Design the fixed floor of a cabinet bed, which is also the head of its deck. All depths are from the base's front edge. It lies on two end panels, 1,418 mm apart and bolted at depths of 72 and 472 mm, 721.5 mm from the middle, and on a back rail at 494 to 516 mm. Fixed side panels, 1,548 mm apart, join its ends, with dowel holes at 384 and 504 mm, 12.5 mm above the base. The headboard, 22 mm thick, stands on it with its rear face at 548 mm, on dowels in the middle and 500 mm to each side. Ahead of 256 mm, moving side panels, also 1,548 mm apart, swing past its ends. Five hinges at 330 mm pitch wrap their 3.5 mm leaves round its front edge, flush with the base, each with one screw in its middle at 26 mm and two at 58 mm, 16 mm to each side; the lowered front lies 25 mm above the base. It carries 2,230 N spread, or a 900 N knee at its front edge. Yearly need: 1,000.

Plywood suits a panel this wide that is fixed on three sides, because it hardly swells. A 25 mm sheet brings the top level with the lowered front. If a 245 mm strip at the front takes the knee alone, the stress is 900 × 1,418 / 4 over 25,500 mm³, or 12.5 MPa, which is safe.

The outline does two jobs. At the rear it is 1,548 mm wide, to meet the fixed sides. In front it is 1,544 mm, which gives the moving sides 2 mm each; a slope between 254 and 314 mm joins the two widths. The front edge stops 3.5 mm short of the base's, so the hinge leaves finish flush.

Hinge pilots are 22 mm deep and do not break through. Four 7 mm holes take the base bolts, and 8 mm dowel holes locate headboard and sides. The router cuts outline and face holes together; the edge holes are bored in a jig. The upper edge is eased for the mattress.

CAD program (FreeCAD, mm):

```python
"""Floor. x = 0 is its middle, y = 0 lies 254 mm behind the base's front edge, and z = 0 is its underside."""

import FreeCAD as App
import Part
from FreeCAD import Vector

EASE = 1.5
DOWEL_D, DOWEL_L, DOWEL_IN_FACE = 8, 40, 13
PILOT = 2.8
BOLT_CLEAR = 7
PASS = 2  # room between pieces that pass each other
SIDE_IN = 774
BACK_Y = 294
COVER_W = 30
FLOOR_DOWELS = (130, 250)
FRONT_T = 28
FRONT_Y = -255
FACE_Y = FRONT_Y - FRONT_T
HINGE_PITCH = 330
HINGE_IN = 3
HINGE_Y = FACE_Y + HINGE_IN
HINGE_X = [k * HINGE_PITCH for k in range(-2, 3)]
LEAF_T = 3.5
LONG_HOLES = [(-16, 84), (0, 52), (16, 84)]
BASE_D = 544
BASE_Y = 18
BASE_IN = 709
END_T = 25
BASE_FRONT = BASE_Y - BASE_D / 2
FLOOR_BOLT_AT = 200
FLOOR_T = FRONT_Y - HINGE_Y  # level with the lowered front
FLOOR_FRONT = BASE_FRONT + LEAF_T
BACK_T = 22
BACK_MID_Y = BACK_Y - BACK_T / 2
BACK_RAIL_DOWELS = (-500, 0, 500)
SIDES = (-1, 1)
FACE_HOLE, EDGE_HOLE = DOWEL_IN_FACE + 1, DOWEL_L - DOWEL_IN_FACE + 1

FLOOR_BOLTS = [(s * (BASE_IN + END_T / 2), BASE_Y + t * FLOOR_BOLT_AT) for s in SIDES for t in SIDES]


def drill(x, y, d, depth):
    """A hole's cylinder, down from the top of the floor."""
    return Part.makeCylinder(d / 2, depth, Vector(x, y, FLOOR_T), Vector(0, 0, -1))


half = [(SIDE_IN - PASS, FLOOR_FRONT), (SIDE_IN - PASS, 0), (SIDE_IN, 2 * COVER_W), (SIDE_IN, BACK_Y)]
outline = half + [(-x, y) for x, y in reversed(half)]

points = [Vector(x, y, 0) for x, y in outline]
floor = Part.Face(Part.makePolygon(points + points[:1])).extrude(Vector(0, 0, FLOOR_T))
top = max(floor.Faces, key=lambda f: f.CenterOfMass.z)
floor = floor.makeChamfer(EASE, top.Edges)

holes = [drill(x, y, BOLT_CLEAR, FLOOR_T) for x, y in FLOOR_BOLTS]
holes += [drill(x, BACK_MID_Y, DOWEL_D, FACE_HOLE) for x in BACK_RAIL_DOWELS]
holes += [drill(at + x, HINGE_Y + y, PILOT, 22) for at in HINGE_X for x, y in LONG_HOLES]
for s in SIDES:
    for y in FLOOR_DOWELS:
        holes.append(
            Part.makeCylinder(DOWEL_D / 2, EDGE_HOLE, Vector(s * SIDE_IN, y, FLOOR_T / 2), Vector(-s, 0, 0))
        )
floor = floor.cut(holes)

result = floor
Part.show(result)
```
